Please design the large gear that tilts a camera tray under a drone. It is driven by a bought brass pinion: module 1, 22 teeth, 20 degrees, 54 from the tilt axis. Its servo can shift by 0.5 either way in its opening, to set the backlash. Measured outward from the tray's cheek, the pinion's teeth lie between 8 and 14.

The gear sits on a 10 mm axle, against a 28 mm flange whose face is at 3. Three M3 screws come through that flange from the tray's side, at radius 10, and reach 7 into the gear, and thread into it without nuts. Opposite one of them, also at radius 10, a two-core lead of 1.2 mm cores has to pass through.

Peak torque on the gear is 3.3 N m, lasting torque 1.2 N m, over 110 degrees of travel. No lubricant, as dust would stick to it. It works in full sun, from 0 °C up. 150 a year.

The centre distance fixes the teeth: 2 x 54 - 22 = 86. Acetal runs dry on brass and is light, which matters in a wheel 88 across. At 150 a year a mould wouldn't pay, so the blank is turned and then hobbed.

At 3.3 N m a tooth takes 3,300 / 43 = 77 N. On a 6 mm face that is about 29 MPa at the root, and 11 MPa at the lasting torque, which acetal stands.

Acetal grows about five times as much as aluminium for each degree of heat, so in the sun the wheel closes on its pinion. Over 50 degrees of warming its radius outgrows the aluminium by 43 x 50 x 0.000087 = 0.19, which takes 2 x tan 20° x 0.19 = 0.14 of the backlash. So the pair needs 0.2 when cool. This wheel's teeth are cut 0.1 thin, which gives half of that; where the pinion's teeth don't give the rest, its servo is set outward, by 0.14 at most, until the play is 0.2.

A hub 30 across and 5 long brings the teeth out to 8 from the cheek. A recess 76 across and 3 deep lightens the outer face, leaving a 3 mm web. Hub and web together are 8 thick, enough for the screws' 7 mm of thread in plastic. The bore is 10.05, and a 4 mm hole passes the lead.

CAD program (build123d, mm):

```python
"""Tilt gear. Its axis is z, which points outward; z = 0 is the inner face of the teeth, 8 from the tray's cheek."""

import math
from build123d import *

UNDER = (Align.CENTER, Align.CENTER, Align.MAX)
SIDES = (-1, 1)
M3 = 3
TILT_MODULE = 1
GEAR_W = 6
TILT_BACKLASH = 0.2
GEAR_TEETH = 86
AXLE_D = 10
GEAR_HUB, GEAR_RECESS, GEAR_SCREW_R, GEAR_LEAD_ANGLE, LEAD_HOLE = (30, 5), (76, 3), 10, -90, 4
GEAR_BORE = AXLE_D + 0.05


def polar(r, angle):
    return r * math.cos(math.radians(angle)), r * math.sin(math.radians(angle))


def flank(teeth, module, backlash):
    """An involute flank of 20 degrees at root, pitch circle and tip: radius, and angle from the middle of its tooth."""
    pitch, pressure, points = module * teeth / 2, math.radians(20), []
    for r in (pitch - 1.25 * module, pitch, pitch + module):
        roll = math.acos(min(pitch * math.cos(pressure) / r, 1))
        points.append((r, math.degrees((math.pi * module - backlash) / (4 * pitch) + math.tan(pressure) - pressure - math.tan(roll) + roll)))
    return points


def teeth_outline(teeth, module, backlash):
    """One tooth is centred on +x."""
    edges, step, points = [], 360 / teeth, flank(teeth, module, backlash)
    root, root_angle = points[0]
    for k in range(teeth):
        rise, fall = ([polar(r, k * step + side * angle) for r, angle in points] for side in SIDES)
        edges += [Edge.make_three_point_arc(*rise), Edge.make_line(rise[2], fall[2]), Edge.make_three_point_arc(*fall[::-1]),
                  Edge.make_line(fall[0], polar(root, (k + 1) * step - root_angle))]
    return Face(Wire(edges))


with BuildPart() as gear:
    extrude(teeth_outline(GEAR_TEETH, TILT_MODULE, TILT_BACKLASH), GEAR_W)
    Cylinder(GEAR_HUB[0] / 2, GEAR_HUB[1], align=UNDER)
    with Locations((0, 0, GEAR_W)):
        Cylinder(GEAR_RECESS[0] / 2, GEAR_RECESS[1], align=UNDER, mode=Mode.SUBTRACT)
    Hole(GEAR_BORE / 2)
    with PolarLocations(GEAR_SCREW_R, 3, GEAR_LEAD_ANGLE + 180):
        Hole(M3 / 2)
    with Locations(polar(GEAR_SCREW_R, GEAR_LEAD_ANGLE)):
        Hole(LEAD_HOLE / 2)

result = gear.part
```
